Two round openings in the front of a robot's painted aluminium torso must be closed against dust and oil mist. The closure is pushed in from outside by hand; nobody can reach behind the wall.

- Opening: 20 mm bore through a wall 6.0 to 6.5 mm thick.
- Around it, a flat spot face 34 mm across, 2.3 mm deep at its middle.
- The two openings are 50 mm apart, centre to centre.
- Free depth behind the spot face: at least 12 mm.
- The front may stand at most 2.5 mm above the torso's surface and must not catch a sleeve.
- It carries no load but must stay in while the torso swings and stops.
- Needed: 600 a year.

A snap-in plug does this without screws. Acetal springs well and does not mark the paint. At 600 a year a mould is hard to repay, so the cap is turned from bar and slit on a mill.

The head is 33 mm across and 3 thick: it fits the spot face with 0.5 mm of play all round. It stands 0.7 mm proud at its middle and 1.8 mm at its upper and lower edges, where a 1 mm chamfer lets a sleeve slide over.

The stem is bored to 18 mm, which leaves a wall of about 1 mm, and two crossed slits of 2.5 mm split it into four fingers. A barb stands 0.4 mm over the bore's radius and begins 7 mm behind the head, so it springs out just past the thickest wall of 6.5. Its tip tapers to 19.5 mm to find the hole. The stem itself is 0.08 mm over the bore, so that the cap does not rattle.

CAD program (CadQuery, mm):

```python
"""Torso cap."""

import cadquery as cq

LEAD_IN = 0.5
CAP_D = 33
CAP_T = 3
CAP_STEM, CAP_GRIP, CAP_BORE, CAP_LENGTH = 20, 0.08, 18, 10
CAP_BARB, CAP_NECK = 0.4, 7  # the barb, and how far behind the head it catches
CAP_SLIT, CAP_ROOT = 2.5, 1.5
CAP_CHAMFER = 1


def torso_cap():
    """A hollow stem, slit into four barbed fingers that spring out behind the torso's wall."""
    stem, barb = (CAP_STEM + CAP_GRIP) / 2, CAP_STEM / 2 + CAP_BARB
    body = (
        cq.Workplane("XZ")
        .polyline([
            (0, 0.18 * CAP_BORE - CAP_ROOT),
            (CAP_BORE / 2, -CAP_ROOT),
            (CAP_BORE / 2, -CAP_LENGTH),
            ((CAP_STEM - LEAD_IN) / 2, -CAP_LENGTH),
            (barb, -CAP_NECK - 0.5),
            (barb, -CAP_NECK),
            (stem, -CAP_NECK),
            (stem, 0),
            (CAP_D / 2, 0),
            (CAP_D / 2, CAP_T - CAP_CHAMFER),
            (CAP_D / 2 - CAP_CHAMFER, CAP_T),
            (0, CAP_T),
        ])
        .close()
        .revolve(360, (0, 0, 0), (0, 1, 0))
    )
    slit = (
        cq.Workplane("XY", origin=(0, 0, -CAP_ROOT))
        .rect(CAP_D, CAP_SLIT)
        .extrude(-CAP_LENGTH)
    )
    return body.cut(slit).cut(slit.rotate((0, 0, 0), (0, 0, 1), 90))


result = torso_cap()
```
